Design the hub of the front wheel that tensions a rubber track. Measure from the wheel's mid-plane.

- A steel disc, 25 mm thick with a 97 mm bore, sits on the hub, centred on the mid-plane. It is to be welded on.
- Two 6306 bearings (30 × 72 × 19) run on a fixed axle. Its shoulders, 40 mm in diameter, hold the inner rings' inward faces 44 mm to each side.
- Outside each bearing comes a 40 × 72 × 7 lip seal.
- The fork's legs stand 79 mm to each side.

The track loads the wheel radially with up to 25 kN, and for moments with 33 kN, in mud and grit. We make 80 a year.

Because the disc is welded on, I take S355 bar rather than a harder carbon steel that would want preheating. The hub is turned, and both bearing seats are bored to size only once the disc is welded on: the weld's shrinkage can pull them out of N7, which is just 0.03 mm wide.

It is 144 mm long, which leaves 7 mm to each leg. The 96 mm outside leaves 12 mm of wall round the seats. A collar of 108 mm stops the disc in its place, 12.5 mm off the mid-plane.

Each end has a 72 N7 bore about 28 mm deep, which takes bearing and seal in line. One seat is 0.3 mm deeper: that bearing stops on the axle's shoulder alone, so the two outer rings cannot be forced against each other. Between the seats a 45 mm bore clears the axle. Each bearing carries 12.5 kN, under the 6306's static rating of about 16 kN. The short peaks of 16.5 kN just pass that rating, which leaves no margin and is to be watched in service.

The model, in CadQuery:

```python
"""Idler hub."""

import cadquery as cq

WHEEL_T = 25
IDLER_HALF = 72
WHEEL_BEARING = (30, 72, 19)
SEAL_ROOM = 9
WHEEL_FLOAT, IDLER_HUB_D = 0.3, 96


def bearing_bore(half):
    """The bore of a wheel with a bearing and its seal in each end, N7, from +z to -z. The bearing at +z stops on the axle's shoulder, clear of the wheel's."""
    seat, deep = WHEEL_BEARING[1] / 2 - 0.012, half - SEAL_ROOM - WHEEL_BEARING[2]
    return [(seat + 0.6, half), (seat, half - 0.6), (seat, deep - WHEEL_FLOAT), (22.5, deep - WHEEL_FLOAT), (22.5, -deep), (seat, -deep), (seat, 0.6 - half), (seat + 0.6, -half)]


r, half, face = IDLER_HUB_D / 2, IDLER_HALF, -WHEEL_T / 2
hub = (
    cq.Workplane("XZ")
    .polyline([
        (r - 1, -half), (r, 1 - half), (r, face - 12), (r + 6, face - 12), (r + 6, face), (r, face), (r, half - 1), (r - 1, half),
        *bearing_bore(half),
    ])
    .close()
    .revolve(360, (0, 0, 0), (0, 1, 0))
)

result = hub
```
